Design the sheet for a servo motor's rotor core. The core is three equal packs, 240 sheets in all, 86.4 mm long; for 2,000 motors that makes 480,000 sheets a year.

The shaft's seat is 18.03 mm. Three keys, one to a pack, lie in one line along it; each is 2 mm wide, 20 mm long and reaches 9.8 mm from the axis. Four magnets go round each pack, each spanning 76° with an inner radius of 13.05 mm, and they are glued on. They need placing to about 0.1 mm.

The stator has twelve slots, so the motor cogs every 30°; successive packs must be stepped by 10° to cancel that. We want one sheet for all packs. Peak torque is 5.7 N m, a third of it on each pack.

One stamped sheet has to serve three angular positions, so the steps go into the bore. It has three keyway notches, at 0° and 100° to either side. With four poles a turn of 100° looks like 10°, and the notches stay well apart. Each pack takes the key in a different notch.

The notches are 2.04 mm wide and reach 10 mm from the axis, clear of the key's top. A key carries 1.9 / 0.0094 = 202 N, or 14 MPa over 18 × 0.8 mm.

The rim is 26 mm across, which leaves 0.05 mm for glue. Four ribs, 3 mm wide and 0.8 mm high, stand between the magnets with about 0.1 mm on each side and so place them. The 18 mm bore presses on the shaft.

M270-35A of 0.35 mm is used. A compound die cuts bore and rim in one stroke, so they run true to each other.

The part in CadQuery (millimetres):

```python
"""Rotor lamination. Four ribs hold the magnets in place within 0.1 mm, and three notches give the packs their stagger."""

import cadquery as cq

EDGE = 0.3
SLIP = 0.04
SHEET = 0.35
CORE_D, CORE_BORE, RIB_W, RIB_H = 26, 18, 3, 0.8
POLES = 4
STAGGER = 10
PACK_TURNS = [k * (360 / POLES + STAGGER) for k in (-1, 0, 1)]  # each pack takes its key in another of three notches
PACK_KEY_W = 2
PACK_KEY_WAY = 1


ribs = (
    cq.Workplane("XY")
    .polarArray(CORE_D / 2, 180 / POLES, 360, POLES)
    .rect(2 * RIB_H, RIB_W)
    .extrude(SHEET)
    .edges("|Z")
    .fillet(EDGE)
)

notch = (
    cq.Workplane("XY")
    .center(CORE_BORE / 2, 0)
    .rect(2 * PACK_KEY_WAY, PACK_KEY_W + SLIP)
    .extrude(SHEET)
)

lamination = (
    cq.Workplane("XY")
    .circle(CORE_D / 2)
    .circle(CORE_BORE / 2)
    .extrude(SHEET)
    .union(ribs)
)
for turn in PACK_TURNS:
    lamination = lamination.cut(notch.rotate((0, 0, 0), (0, 0, 1), -turn))

result = lamination
```
